Between a robot's camera housing and its pan and tilt head there is one joining piece. It lets the head come off from outside, and cameras hang beneath it. All positions are from the mast's axis.

- Below: an aluminium ring, 164 mm outside and 146 mm inside, with four M4 threads on a 155 mm circle, every 90 degrees from 22.5 degrees to the left of straight ahead.
- Also below: a camera tower held by four M4 screws from underneath, on a 124 mm circle, starting straight ahead.
- Above: the head's flat foot, 166 mm square, with four M8 bolts from above at the corners of a 136 mm square. It must lie flat.
- Cables with plugs up to 60 mm across pass through the middle.
- A push on the head gives 49 Nm.
- Outdoors. We build 150 a year.

The M8 bolts stand 96 mm from the axis, outside the 82 mm radius of the ring, so the piece has to be a square plate. I match the head's foot at 166 mm, with 6 mm corners.

It is laser cut from 10 mm 6061 aluminium, then drilled and tapped. The thickness comes from the threads: 10 mm gives M8 one and a quarter diameters. The load is modest. A push toward a corner is the worst: with 49 Nm over bolts 192 mm apart, one bolt pulls 255 N.

The four screws into the ring are countersunk from above, so the head's foot lies flat over them. On their 155 mm circle the worst one pulls 4 × 49 / (4 × 0.155) = 316 N, easy for M4. The tower's four M4 threads go right through.

A 70 mm hole passes the plugs with 5 mm all round. The plate is powder coated. Left sharp, its outer edges would cut a hand, and powder would thin on them, so they are chamfered by 0.5 mm above and below before coating. The flat underside still reaches 82.5 mm from the axis at the middle of each side, past the ring's 82 mm.

The joints with the ring and the head's foot are bedded in soft sealant, which keeps rain off the cameras.

The model, in FreeCAD:

```python
"""Ring plate."""

import math

import FreeCAD as App
import Part
from FreeCAD import Vector

Z = Vector(0, 0, 1)
CLEAR = {1.6: 1.8, 2: 2.4, 3: 3.4, 4: 4.5, 5: 5.5, 6: 6.6, 8: 9, 10: 11, 12: 12.5}
SINK = {3: 6.72, 4: 8.96, 5: 11.2}  # ISO 10642 heads
CABLE_BORE = 60
RING_D = 164
RING_BORE = 146
HEAD_PLATE, HEAD_PLATE_T, HEAD_SCREWS = 166, 10, 136
PLATE_EDGE = 0.5  # spares hands, and keeps the powder from thinning


def grid(xs, ys, zs):
    return [Vector(x, y, z) for x in xs for y in ys for z in zs]


def pair(gap, middle=0):
    return (middle + gap / 2, middle - gap / 2)


def polar(radius, angle, z=0):
    return Vector(radius * math.cos(math.radians(angle)), radius * math.sin(math.radians(angle)), z)


def bolt_circle(d, count, z, start=0):
    return [polar(d / 2, start + 360 * k / count, z) for k in range(count)]


def through(spots, d):
    """Holes down through the plate from spots on its top; a thread is plain, at its major diameter."""
    return [Part.makeCylinder(d / 2, HEAD_PLATE_T + 2, at + Z, -Z) for at in spots]


def countersinks(spots, d, sink):
    """90 degree countersinks that open at the spots."""
    return [Part.makeCone(sink / 2, d / 2, (sink - d) / 2, at, -Z) for at in spots]


RING_PCD = (RING_D + RING_BORE) / 2
HEAD_BOLTS = grid(pair(HEAD_SCREWS), pair(HEAD_SCREWS), [HEAD_PLATE_T])
RING_SCREWS = bolt_circle(RING_PCD, 4, HEAD_PLATE_T, 22.5)
RING_PLATE_SINKS = through(RING_SCREWS, CLEAR[4]) + countersinks(RING_SCREWS, CLEAR[4], SINK[4])
CARRIER_SCREWS = bolt_circle(124, 4, HEAD_PLATE_T)
RING_PLATE_HOLES = RING_PLATE_SINKS + through(HEAD_BOLTS, 8) + through(CARRIER_SCREWS, 4)

plate = Part.makeBox(HEAD_PLATE, HEAD_PLATE, HEAD_PLATE_T, Vector(-HEAD_PLATE / 2, -HEAD_PLATE / 2, 0))
corners = [e for e in plate.Edges if abs(e.CenterOfMass.z - HEAD_PLATE_T / 2) < 0.01]
plate = plate.makeFillet(6, corners)
rims = [e for e in plate.Edges if abs(e.CenterOfMass.z - HEAD_PLATE_T / 2) > HEAD_PLATE_T / 2 - 0.01]
plate = plate.makeChamfer(PLATE_EDGE, rims)
plate = plate.cut(through([Z * HEAD_PLATE_T], CABLE_BORE + 10) + RING_PLATE_HOLES)

result = plate.removeSplitter()
Part.show(result)
```
